- Job: the hinged front cover of a toy robot's cockpit. A child must see a small craft through it and open it with one finger.
- Datum: the hinge axis, which runs left to right; heights go up from it.
- Torso face: flat, 1.6 mm behind the axis. The opening in it is about 59 mm wide and runs from 8 to 77 mm up.
- Hinge seats: 3.7 mm round, from 7.8 to 10.6 mm either side of the middle. They are open until the torso is closed.
- Catch: a 14 mm wide edge at the top of the opening, its lowest point 76.2 mm up and 11.6 mm behind the axis.
- Swing: 131.5°, onto a stop.
- Loads: 90 N forward pull, 7 mm above the axis; 15 N sideways at the top edge, also when open.
- Volume: 100,000 a year, cheap, grey.

One grey ABS injection moulding does the work of cover, hinge and latch. The windows are plain openings where the mould halves meet, so they cost nothing, and the craft shows through ten of them. The wall behind the sunk bays is 1.5 mm.

The hinge is a 3.5 mm bar, 20.6 mm long, on two lugs and a web. A 90 N pull puts 45 N on each stub, 1.65 mm from its lug: 45 × 1.65 / 4.2 mm³ = 18 MPa. I estimate 30 MPa in the lugs.

A tongue 13 mm wide tapers from its root and hooks 0.55 mm behind the catch. Bending it 0.8 mm strains the root about 0.9%. A slide forms its bead. Two ribs enter the opening's top corners and take sideways pushes while the canopy is shut.

Open, they don't help: 15 N at 81 mm makes 1,220 N mm on a 21 mm hinge. That is the weak spot, and must be tested.

The part in build123d (millimetres):

```python
"""Canopy. The origin lies 75 mm below the hinge axis and 22.6 mm behind it; Z points up and -Y forward."""

import math
from functools import cache
from build123d import *

FRONT = Plane.XZ
SIDE = Plane.YZ


def both(half, foot=0):
    """A symmetric outline from its one half, top to bottom; foot bows the bottom edge."""
    bows = [foot] + [p[2] if len(p) > 2 else 0 for p in half[:0:-1]]
    return half + [(-p[0], p[1], bow) for p, bow in zip(half[::-1], bows)]


def rect(u0, u1, v0, v1):
    return [(u0, v0), (u1, v0), (u1, v1), (u0, v1)]


def pairs(*outlines):
    """Each outline and its mirror image."""
    return [[(side * p[0], *p[1:]) for p in points] for points in outlines for side in (1, -1)]


HINGE_DEPTH, HINGE_Z = 22.6, 75
DRAFT, RELIEF_DRAFT = 1, 0.7
TAPER, RELIEF_TAPER = math.tan(math.radians(DRAFT)), math.tan(math.radians(RELIEF_DRAFT))
WALL = 1.5
LINE_W, LINE_DEEP, RELIEF = 0.4, 0.3, 0.5
LEAD = 0.4
SEAT = 21  # depth of the flat face that the canopy shuts on
CANOPY_BACK = SEAT + 0.05
CANOPY_RIM = both([(19.8, 154.6, 0.8), (32.8, 133.8, 1.7), (26.1, 98.8, 0.6), (8.2, 80.2, 0.3)])
CANOPY_SIDES = [(20, both([(22, 158, 0.8), (35.3, 134.5, 1.7), (28.3, 98.5, 0.6), (8.5, 77, 0.3)])),
                (32, both([(12.3, 154, 0.5), (23.8, 131, 1.6), (19, 98.5, 0.6), (4, 81, 0.3)])),
                (43, both([(3, 149, 0.1), (11.3, 127.6, 1), (8.6, 98, 0.5), (2.5, 89, 0.2)]))]
CANOPY_PROFILE = [(-10, 162), (-22.8, 156), (-41, 127.7, 3), (-38.5, 98, 0.5), (-26.3, 82.3, 0.3), (-24.8, 78), (-10, 76)]
BAY_DEEP = 1.1
BAY_LIP, BAY_BEVEL = (16.5, -28.5, 92), 0.9  # the frame's edge beside the lowest side bay, where the flank is steepest, and the bevel that blunts it
BAYS = [both([(11.3, 150, 0.6), (16.9, 152.4), (13.3, 129)]), both([(13, 126.6), (11.3, 99.3)]), both([(10.4, 96.8), (6.8, 83.6, 0.2)]),
        *pairs([(19.7, 151.8), (30.2, 134.7, 1.2), (15.8, 130)], [(29.3, 131.9), (23.4, 100, 0.5), (13.6, 99.4), (15.2, 127.1)], [(22.3, 97.7), (9.6, 85.4), (12.8, 96.8)])]
WINDOWS = [both([(11.9, 142.8), (12.9, 141.8), (10.2, 132.2)]), both([(6.9, 119.8), (9.6, 116.6), (8.9, 104.1)]),
           *pairs([(19.7, 149.8), (20.3, 149.7), (28.9, 135.1, 1), (16.4, 131)], [(26.9, 125.6), (17.3, 123.2), (17.3, 121), (26.7, 123.4)],
                  [(25, 119.4), (17.1, 117.2), (17, 115), (24.8, 117.2)], [(23, 112.9), (16.7, 111.2), (16.3, 104.6), (17.5, 104.6), (19.8, 109.7), (22.8, 110.7)])]
CANOPY_PADS = [both([(17.5, 153.3), (12.2, 147.3)], -0.7), both([(3.1, 144.4), (4.8, 145.9), (9, 145.8), (10.4, 143.5)]),
               both([(2.5, 94.8), (3.4, 97.3), (5.7, 97.3), (3.8, 91.1), (1.8, 91.1), (0.8, 87.1)]), both([(4.4, 121.2), (5.2, 120.3)]),
               *pairs([(25, 106.1), (21.3, 105.6), (19.7, 99.5), (23.8, 99.5), (24.2, 101.6), (21.9, 101.5), (22.1, 102.6), (24.4, 102.8)], [(9.9, 92.6), (6.9, 91.3, 0.3), (4.9, 83), (7.2, 83)])]
CANOPY_TEETH, CANOPY_TOOTH, CANOPY_TOOTH_STEP = 3, [(19.6, 94.4), (17.6, 96.2), (16, 94.4), (17.9, 92.7)], (-2.9, -3)
CANOPY_RAIL, RAIL_W = [(18.2, 97.2), (10.5, 88.8)], 0.7
CANOPY_LINES = pairs([(13.1, 130.9), (5.4, 130.9), (3.1, 129.9), (3.1, 129.1)], [(3.2, 126.5), (3.2, 123.7), (1.8, 121.4)], [(3.6, 103.6), (3.6, 101.5), (7.3, 100.3), (11.1, 100.3)])
BROW_LINES = pairs([(8.4, 154.6), (8.4, 152.4), (12.3, 151.4)]) + [[(-7.9, 152.3), (-1.9, 152.4), (-1.2, 151.7), (1.2, 151.7), (1.9, 152.4), (7.9, 152.3)]]
BOLT_X, BOLT_Z, BOLT_D, BOLT_DEPTH, BOLT_BAR_W, BOLT_TURN = 9.8, 123.3, 4.4, 39.2, 1.2, 48
TAB = [(CANOPY_BACK + 0.5, both([(5, 156.5), (5, 154.4)])), (26, both([(4.8, 156.3), (4.8, 154.5)])), (26.5, both([(4.3, 155.9), (4.3, 154.8)]))]
CANOPY_SILL = 82.3
LATCH_Z = 150.9
LATCH_W = 13
LATCH_T = 1.1
LATCH_ROOT = 24.3
BEAD = 0.85
LATCH_CATCH = 11
LATCH_TIP = 8.4
LATCH_LEAD = 1.5  # the lead-in falls so far from the bead to the nose, which passes clear under the cockpit's rim
LOCATOR, LOCATOR_TIP = [(13.8, 151.5), (17.9, 151.1), (18.8, 150.1), (18.3, 147.2), (16.5, 147.2), (16.5, 149.6), (13.8, 149.8)], 18.4
BAR_HALF, BAR_D, STUB_X = 7.5, 3.5, 10.3
LUG_T, LUG = 1.4, [(-CANOPY_BACK, 81), (-25, 81), (-24.9, 78), (-23.9, 75.4), (-21.4, 75.4)]
HINGE_WEB = [(-21.2, 81), (-24.6, 81), (-23.6, HINGE_Z), (-21.4, HINGE_Z)]
RIVET_D = 1.4


def normals_of(points):
    """An outline's corners, and the outward normal of the edge that ends at each."""
    corners = [Vector(p[0], p[1]) for p in points]
    edges = list(zip(corners[-1:] + corners, corners))
    turn = Vector(0, 0, math.copysign(1, sum(a.cross(b).Z for a, b in edges)))
    return corners, [(b - a).normalized().cross(turn) for a, b in edges]


def grown(points, by):
    """An outline moved outward, by one size, or at each corner by a size for each of its two edges."""
    corners, normals = normals_of(points)
    by = by if isinstance(by, list) else [(by, by)] * len(points)
    moved = [c + (a + b) * ((j + k) / 2 / (1 + a.dot(b))) + (a - b) * ((j - k) / 2 / max(1 - a.dot(b), 0.5))
             for c, a, b, (j, k) in zip(corners, normals, normals[1:] + normals[:1], by)]
    return [(m.X, m.Y, *p[2:]) for m, p in zip(moved, points)]


def repeated(points, count, step):
    return [[(p[0] + k * step[0], p[1] + k * step[1], *p[2:]) for p in points] for k in range(count)]


def strip(line, width=LINE_W):
    """The outline of a panel line."""
    corners = [Vector(*p) for p in line]
    normals = [(b - a).normalized().cross(Vector(0, 0, 1)) for a, b in zip(corners, corners[1:])]
    mitres = [(a + b) * (width / 2 / (1 + a.dot(b))) for a, b in zip(normals[:1] + normals, normals + normals[-1:])]
    return [((c + m * way).X, (c + m * way).Y) for way in (1, -1) for c, m in list(zip(corners, mitres))[::way]]


def polar(radius, angle, centre=(0, 0)):
    return centre[0] + radius * math.cos(math.radians(angle)), centre[1] + radius * math.sin(math.radians(angle))


def wire(points):
    corners, normals = normals_of(points)
    return Wire([Edge.make_three_point_arc(a, (a + b) / 2 + n * p[2], b) if len(p) > 2 and p[2] else Edge.make_line(a, b)
                 for a, b, n, p in zip(corners[-1:] + corners, corners, normals, points)])


def prism(points, start, end, plane=FRONT):
    return Solid.extrude(Face(plane.offset(start) * wire(points)), plane.z_dir * (end - start))


def turned(points, plane, axis):
    return Solid.revolve(Face(plane * wire(points)), 360, axis)


def hull(rows, grow=0, plane=FRONT, smooth=False):
    """A loft through rows. grow thickens or thins it square to its skin; its first row stays in its plane."""
    sections = []
    for k, (level, points) in enumerate(rows):
        (low, before), (high, after) = rows[max(k - 1, 0)], rows[min(k + 1, len(rows) - 1)]
        normals, rise = normals_of(points)[1], grow * k / (len(rows) - 1)
        slopes = [[(Vector(*q[:2]) - Vector(*p[:2])).dot(n) / (high - low) for n in edges] for p, q, *edges in zip(before, after, normals, normals[1:] + normals[:1])]
        sections.append(plane.offset(level + rise) * wire(grown(points, [[grow * math.hypot(1, s) + rise * s for s in pair] for pair in slopes])))
    return Solid.make_loft(sections, ruled=not smooth)


def drafted(points, start, end, plane=FRONT, way=-1):
    """A prism that narrows (or with way=1 widens) from start to end by the draft."""
    return hull(sorted([(start, points), (end, grown(points, way * TAPER * abs(end - start)))], key=lambda row: row[0]), plane=plane)


def twin(rows):
    """Rows for both sides of the parting plane."""
    return [(-level, points) for level, points in rows[:0:-1]] + rows


def core_of(points, depth, way=-1):
    """A prism to both sides of the parting plane, drafted away from it."""
    return hull(twin([(0, points), (depth, grown(points, way * TAPER * depth))]))


def punch(points, span, way=1, plane=FRONT):
    """A lightly drafted prism that has the outline's size halfway along its span; way=1 widens it outward."""
    change = way * RELIEF_TAPER * (span[1] - span[0]) / 2
    return hull([(span[0], grown(points, -change)), (span[1], grown(points, change))], plane=plane)


def raised(skin, outlines, span, plane=FRONT):
    """Pads whose tops lie on skin."""
    return [pad for points in outlines for pad in (punch(points, span, -1, plane) & skin).solids()]


def sunk(skin, outlines, span, plane=FRONT):
    """Cutters for recesses whose floors lie on skin."""
    return [cutter for points in outlines for cutter in (punch(points, span, 1, plane) - skin).solids()]


def mirrored(solids, plane=SIDE):
    return [*solids, *(solid.mirror(plane) for solid in solids)]


def rod(d, start, end, at=(0, 0), plane=SIDE, d_end=None):
    """A round pin or core square to the plane."""
    foot = plane.offset(start).shift_origin(plane.offset(start).from_local_coords((*at, 0)))
    return Solid.make_cone(d / 2, d_end / 2, end - start, foot) if d_end else Solid.make_cylinder(d / 2, end - start, foot)


def rivet(at, depth, plane=FRONT):
    """A dummy rivet head on a face that looks forward."""
    return rod(RIVET_D + 0.6, depth - 0.3, depth + 0.4, at, plane, RIVET_D / 3)


@cache
def canopy_skin(grow=0):
    return (hull(CANOPY_SIDES, grow, smooth=True) & prism(grown(CANOPY_PROFILE, grow), -40, 40, SIDE)).solid()


def canopy_inside():
    """What bounds the features on the canopy's back: the middle of its wall, and the cockpit behind it."""
    return canopy_skin(-BAY_DEEP - WALL / 2) + prism(CANOPY_RIM, 0, SEAT + 1)


pads = CANOPY_PADS + pairs(*repeated(CANOPY_TOOTH, CANOPY_TEETH, CANOPY_TOOTH_STEP))
span = (CANOPY_BACK + 0.3, 42)
with BuildPart() as canopy:
    add(canopy_skin())
    add(drafted(CANOPY_RIM, CANOPY_BACK, 45), mode=Mode.INTERSECT)

    # Nine bays between the frame's bars, with their pads, panel lines and dummy bolts
    add(sunk(canopy_skin(-BAY_DEEP), BAYS, span), mode=Mode.SUBTRACT)
    chamfer([canopy.edges().sort_by_distance(lip)[0] for [lip] in pairs([BAY_LIP])], BAY_BEVEL)
    add(raised(canopy_skin(RELIEF - BAY_DEEP), pads, span))
    add(raised(canopy_skin(RELIEF + LINE_DEEP - BAY_DEEP), pairs(strip(CANOPY_RAIL, RAIL_W)), span))
    add(sunk(canopy_skin(-BAY_DEEP - LINE_DEEP), map(strip, CANOPY_LINES), (35, 42)), mode=Mode.SUBTRACT)
    add(sunk(canopy_skin(-LINE_DEEP), map(strip, BROW_LINES), (22, 29)), mode=Mode.SUBTRACT)
    bolt = (BOLT_X, BOLT_Z)
    wing = strip([polar(end * (BOLT_D / 2 - 0.2), BOLT_TURN, bolt) for end in (1, -1)], BOLT_BAR_W)
    add(mirrored([rod(BOLT_D, BOLT_DEPTH - 0.3, BOLT_DEPTH + 1, bolt, FRONT, BOLT_D - 1.6), drafted(wing, BOLT_DEPTH - 0.2, BOLT_DEPTH + 1.3), rivet(bolt, BOLT_DEPTH + 1.2)]))
    add(hull(TAB))
    add(canopy_skin(-BAY_DEEP - WALL) - drafted(rect(-15, 15, 70, CANOPY_SILL), 19, 30, way=1), mode=Mode.SUBTRACT)
    add([punch(points, (SEAT, 42)) for points in WINDOWS], mode=Mode.SUBTRACT)

    # Hinge: a bar on two lugs and a web; its ends are the stubs, with no step
    bar = both([(STUB_X - LEAD, BAR_D / 2), (STUB_X, BAR_D / 2 - LEAD), (STUB_X, 0)])
    add(Pos(0, -HINGE_DEPTH, HINGE_Z) * turned(bar, FRONT, Axis.X))
    add(mirrored([(prism(LUG, 0, 9, SIDE) & Pos(Y=-HINGE_DEPTH) * core_of(rect(BAR_HALF - LUG_T - 0.1, BAR_HALF - 0.1, 70, 90), 3)).solid()]))
    add(prism(HINGE_WEB, 1 - BAR_HALF, BAR_HALF - 1, SIDE))

    # A springy tongue whose bead catches behind the cockpit's keeper; it tapers from a stout root, and bears a child's push either way
    catch, bead, under = -LATCH_CATCH, LATCH_Z + BEAD, LATCH_Z - LATCH_T
    tongue = [(-LATCH_ROOT - 2, bead + 0.15), (-CANOPY_BACK, bead + 0.05), (catch - 3, LATCH_Z + 0.1), (catch - 0.6, LATCH_Z + 0.05), (catch + 0.9, bead), (catch + 1.2, bead),
              (-LATCH_TIP, bead - LATCH_LEAD), (-LATCH_TIP - 0.3, under), (-LATCH_ROOT - 0.5, under - 0.25), (-LATCH_ROOT - 4, under - 1.8)]
    add(prism(tongue, -LATCH_W, LATCH_W, SIDE) & drafted(rect(-LATCH_W / 2, LATCH_W / 2, 140, 160), LATCH_ROOT + 4, LATCH_TIP - 1) & canopy_inside())

    # Two ribs enter the top corners of the cockpit's opening and locate the shut canopy sideways
    locator = hull([(LOCATOR_TIP, grown(LOCATOR, -LEAD)), (LOCATOR_TIP + 0.8, grown(LOCATOR, -0.03)), (SEAT + 10, grown(LOCATOR, 0.12))])
    add(mirrored((locator & canopy_inside()).solids()))

result = canopy.part
```
